The polypropylene debris basket of a pool robot has a flat wall at each end, and its windows need a filter that stops dirt from 0.2 mm upward. From the wall's middle and the basket's bottom, the four windows lie between 10 and 42 mm to either side. The lower pair runs from 14 to 56 mm high. The upper pair starts at 62 mm, and its sloping top falls from about 143 mm at one outer edge to 102 mm at the other. The wall is flat out to 49 mm either side and from 5 mm upward; a lid reaches 8 mm down inside the rim, which lies 22 mm above the windows. Water passes outward at some 45 mm/s, and owners hose the basket clean. The filter is to be welded to the inner face. 40,000 a year.

It has to weld to polypropylene, so it is a polypropylene weave, with 180 micron openings to stop 0.2 mm grains.

One panel covers all four windows. The bars between them then serve as extra weld lines, and there is one piece to place instead of four. It overlaps the windows by 5 mm all round: 94 mm wide, from 9 mm above the bottom up to a sloping edge, so its sides are about 141 and 95 mm long. That keeps it on the flat of the wall, clear of the rounded corners and of the lid.

On the inner face, the flow presses the mesh against the bars instead of peeling it off. The weave is the same from both sides, so the panel turned over fits the opposite wall and one steel-rule die cuts both. The sheet is 0.5 mm thick.

The part in CadQuery (millimetres):

```python
"""Side mesh."""

import math
import cadquery as cq

DRAFT = 1
BASKET_LOW = 26
BASKET_HALF = 111.5
BASKET_FRONT = 33
BASKET_REAR = 147
BASKET_WALL = 2
BASKET_SLOPE = 26
MESH_T = 0.5
RIM = cq.Plane(
    origin=(0, 89.5, 170.5),
    xDir=(1, 0, 0),
    normal=(0, math.sin(math.radians(BASKET_SLOPE)), math.cos(math.radians(BASKET_SLOPE))),
)


def tan(degrees):
    return math.tan(math.radians(degrees))


def polar(r, degrees):
    return r * math.cos(math.radians(degrees)), r * math.sin(math.radians(degrees))


def rim_height(y):
    return RIM.origin.z - (y - RIM.origin.y) * tan(BASKET_SLOPE)


def basket_wall(way):
    """The inner face of the wall on that side, seen from outside: y up from the basket's bottom, z outward."""
    out, middle = cq.Vector(*polar(1, way)), (BASKET_FRONT + BASKET_REAR) / 2
    reach = (BASKET_HALF if way % 180 == 0 else BASKET_REAR - middle) - BASKET_WALL
    return cq.Plane(
        origin=cq.Vector(0, middle, BASKET_LOW) + out * reach,
        xDir=cq.Vector(0, 0, 1).cross(out),
        normal=out - cq.Vector(0, 0, tan(DRAFT)),
    )


def basket_field(way):
    """Half width of a wall's meshed field, and its top edge."""
    wall = basket_wall(way)
    return (47 if way % 180 == 0 else 103), lambda u: rim_height(wall.toWorldCoords((u, 130, 0)).y) - BASKET_LOW - 17


def mesh_outline(way):
    half, top = basket_field(way)
    return [(-half, 9), (half, 9), (half, top(half)), (-half, top(-half))]


corners = mesh_outline(0)

result = cq.Workplane("XY").polyline(corners).close().extrude(MESH_T)
```
